The front wall of a gas tank is 3 mm stainless 304 sheet, 406 mm wide and 412 mm high, held by the tank along all four edges. Gas at 0.4 bar gauge pushes it outward, and alone it would be stressed to about its yield. Please design an upright stiffener for the gas side.

Two identical ones go on each wall, with their middles 129 and 284 mm from its left edge. Beside the first, a gauge connection ends 87.5 mm from that edge and a shaft housing begins at 169 mm. Beside the second, a guide roller ends at 246 mm.

The wall must stay gas-tight, so nothing may pierce it. No pocket may stay closed off from the gas. We need 4,000 a year.

Unsupported, the wall would reach about 0.31 × 0.04 × 406² / 9 = 230 MPa. A channel with its legs toward the wall holds it along two lines. At 60 mm wide it stays about 8 mm clear of the nearest neighbour, and the widest free strip is 99 mm: 0.04 × 99² / (2 × 9) = 22 MPa.

Each channel takes the pressure on up to 157 mm of width, or 6.3 N/mm. Over 412 mm that is 6.3 × 412² / 8 = 134 N m. With 25 mm of depth, the channel's back and the wall work as two flanges 25 mm apart: 5.4 kN on 60 × 3 mm, or 30 MPa.

It is cut by laser and bent from 3 mm 304, the wall's own steel, so the two weld together without a filler for mixed metals. Stitch welds along the legs pierce nothing, and the gaps and open ends let gas inside. The length is 392 mm.

CAD program (OpenSCAD, mm):

```openscad
// Tank stiffener. Channel whose legs are stitch-welded behind the tank wall, against the gas pressure
// x = 0 is the channel's middle; y runs up, from 165 above the wall's lower edge; z = 0 is the wall's gas side

$fn = 96;

FLOOR = -165;  // lower edge of the wall
TANK_T = 3;
TANK_TOP = 247;
STIFFENER = [60, 25];

eps = 0.01;

// Area inside a U with corners of radius r about the bend centres, open end at y = top
module trough(r, top) {
    x = STIFFENER[0] / 2 - 2 * TANK_T;
    y = 2 * TANK_T - STIFFENER[1];
    hull() {
        for (side = [-1, 1])
            translate([side * x, y]) circle(r);
        translate([-x - r, y]) square([2 * (x + r), top - y]);
    }
}

// Section of the sheet, bent at an inside radius of one thickness
module folded() {
    difference() {
        trough(2 * TANK_T, 0);
        trough(TANK_T, eps);
    }
}

module channel() {
    translate([0, TANK_TOP - 10, 0])
        rotate([90, 0, 0])
            linear_extrude(TANK_TOP - FLOOR - 20)
                folded();
}

channel();
```
